One double gear is to serve all three drives of a toy robot, turning freely on a fixed 2 mm steel pin at up to 2,100 rpm. All gears have module 0.5 and a pressure angle of 20°; from the pin's axis, its input side meets a gear of 10 teeth at 13.5 mm or one of 14 teeth at 14.5 mm, and its output side a gear of 44 teeth at 14.5 mm, 50 teeth at 16 mm or 56 teeth at 17.5 mm, with up to 14 N on the output teeth, where the 56-tooth gear is 3.4 mm wide. Its side supports stand 6.9 mm apart at the closest, and one of them is a strip 3.6 mm wide that crosses the gear's whole flat side; the yearly need is 500,000.

The given centres leave one answer: 2 × 13.5 / 0.5 − 10 = 44 teeth on the input side and 2 × 16 / 0.5 − 50 = 14 on the output side.

I mould both sets in one piece of acetal, which runs on steel pins with little grease. The small gear carries 44/14, or three times, the tooth force of the large one, so it is 4 mm wide and the large one 2.5 mm. At 14 N over the mate's 3.4 mm, its teeth see about 14 / (3.4 × 0.5 × 0.28) = 29 MPa. The total of 6.5 mm leaves 0.4 mm of side play. The bore is 2.1 mm, with lead-ins.

The supporting strip sweeps the whole flat side, so a gate mark there would knock twice a turn. A well 0.6 mm deep, centred 4.6 mm from the axis, sinks it below the running face.

The part in build123d (millimetres):

```python
"""Compound gear."""

import math
from build123d import *

DRAFT = 0.6
GATE_WELL_H = 0.6  # room for a gate's vestige in a face that seats or runs
MODULE, PRESSURE_ANGLE, THINNING = 0.5, 20, 0.07
WHEEL_Z = 44
STEP_Z = 14
WHEEL_FACE = 2.5
STEP_FACE = 4
PIN_BORE = 2.1
GATE_R, GATE_WELL_D = 4.6, 3  # a well sinks the gate under each compound gear's thrust face
CUT = Mode.SUBTRACT


def lean(height, draft=DRAFT):
    return abs(height) * math.tan(math.radians(draft))


def polar(radius, angle):
    return radius * math.cos(math.radians(angle)), radius * math.sin(math.radians(angle))


class Post(BasePartObject):
    """A drafted round boss, pin or cored hole along z: d across at its tip, wider at its root."""

    def __init__(self, d, root, tip, draft=DRAFT, mode=Mode.ADD):
        plane, high = Plane((0, 0, root), x_dir=(1, 0, 0), z_dir=(0, 0, tip - root)), abs(tip - root)
        super().__init__(Solid.make_cone(d / 2 + lean(high, draft), d / 2, high, plane) if draft else Solid.make_cylinder(d / 2, high, plane), mode=mode)


def outline(points, plane=Plane.XY):
    """A face through (u, v) corners; a third number rounds that corner."""
    with BuildSketch(plane) as sketch:
        with BuildLine():
            Polyline(*[p[:2] for p in points], close=True)
        make_face()
        for u, v, radius in (p for p in points if len(p) > 2):
            fillet(sketch.vertices().sort_by_distance((u, v))[0], radius)
    return sketch.sketch


def turned(points):
    """A solid of revolution about z through (radius, z) corners."""
    return Solid.revolve(outline(points, Plane.XZ).face(), 360, Axis.Z)


def bore(d, z0, z1, lead=0.3):
    """A plain bore with a lead-in at both ends."""
    return turned([(0, z0), (d / 2 + lead, z0), (d / 2, z0 + lead), (d / 2, z1 - lead), (d / 2 + lead, z1), (0, z1)])


def teeth(count, z=0.0):
    """An involute spur outline with a tooth on +x."""
    pitch_r, pressure = MODULE * count / 2, math.radians(PRESSURE_ANGLE)
    base_r, tip_r, root_r = pitch_r * math.cos(pressure), pitch_r + MODULE, pitch_r - 1.25 * MODULE
    involute = lambda angle: math.tan(angle) - angle
    half = lambda r: math.degrees((math.pi * MODULE / 2 - THINNING) / 2 / pitch_r + involute(pressure) - involute(math.acos(min(base_r / r, 1))))
    low_r, edges = base_r if base_r > root_r + 0.1 else root_r, []
    for k in range(count):
        at = lambda r, side, tooth=k: Vector(*polar(r, 360 * tooth / count + side * half(r)), z)
        for side in (-1, 1):
            edges.append(Edge.make_three_point_arc(at(low_r, side), at(pitch_r, side), at(tip_r, side)))
            if low_r > root_r:
                edges.append(Edge.make_line(at(root_r, side), at(low_r, side)))
        edges += [Edge.make_line(at(tip_r, -1), at(tip_r, 1)), Edge.make_line(at(root_r, 1), at(root_r, -1, k + 1))]
    return Face(Wire(edges))


def stepped_gear(count, step_face):
    with BuildPart() as gear:
        extrude(teeth(count), WHEEL_FACE, dir=(0, 0, 1))
        extrude(teeth(STEP_Z, WHEEL_FACE), step_face, dir=(0, 0, 1))
        add(bore(PIN_BORE, 0, WHEEL_FACE + step_face), mode=CUT)
    return gear.part


with BuildPart() as gear:
    add(stepped_gear(WHEEL_Z, STEP_FACE))
    with Locations((GATE_R, 0)):
        Post(GATE_WELL_D, 0, GATE_WELL_H, draft=20, mode=CUT)

result = gear.part
```
